- Spreads the light of an LED strip along the side of a mobile robot, inside the open slot between its skirt and top cover.
- Datums: height from the pads that carry it; depth from the robot's centre plane; x along the robot.
- Three pads, 20 mm long, at x = -190, -60 and 190, depth 231 to 255 mm. The skirt's face is at 287 mm.
- The cover's lower edge is 23 mm above the pads.
- A safety scanner looks along the slot 11 mm above the pads. Its innermost beam runs at depth 236 mm and must stay clear.
- The slot is free from x = -353, at the scanner, to 383, at the next light.
- LED strip: 12 mm wide, 3 mm thick, self-adhesive, hidden from outside.
- Indoors; no load but its own weight.
- 100 a year.

Light has to leave the slot while the scanner's beam passes through it, so the part must keep low in front and stand up only behind the beam. That is an angle section. Acrylic is sold as extruded angle, and 100 pieces a year need only a saw. It must be opal, which spreads light well and hides the strip; clear acrylic does neither.

The section is 50 x 26 mm with 3 mm legs, 655 mm long. The flat leg lies on the pads and reaches out to depth 278 mm, 9 mm short of the skirt's face. Its top is 8 mm under the scan plane. The upright leg stands at 228 to 231 mm, 5 mm behind the innermost beam. At 26 mm it ends 3 mm above the cover's edge, so that it closes the view into the robot. The strip is bonded to its back by the light side, with clear neutral-cure silicone, and shines through it. The strip's own adhesive is on the dark side, where it would turn the light into the robot, so it keeps its liner.

There are no holes: the flat leg is bonded to the pads, which avoids cracks round screws.

The part in FreeCAD (millimetres):

```python
"""Side light diffuser.

Here x is the depth, from 228 mm outward, and y the height above the pads; z runs along the robot, from its x = 380 back to -275.
"""

import FreeCAD as App
import Part
from FreeCAD import Vector

LIGHT_W = 50
LIGHT_H = 26
LIGHT_T = 3
SIDE_LIGHT = (-275, 380)


def plate(corners, thickness):
    """A flat piece on z = 0."""
    points = [Vector(x, y, 0) for x, y in corners]
    outline = Part.makePolygon(points + points[:1])
    return Part.Face(outline).extrude(Vector(0, 0, thickness))


def diffuser(ends):
    corners = [(0, 0), (LIGHT_W, 0), (LIGHT_W, LIGHT_T), (LIGHT_T, LIGHT_T), (LIGHT_T, LIGHT_H), (0, LIGHT_H)]
    return plate(corners, ends[1] - ends[0])


result = diffuser(SIDE_LIGHT)
Part.show(result)
```
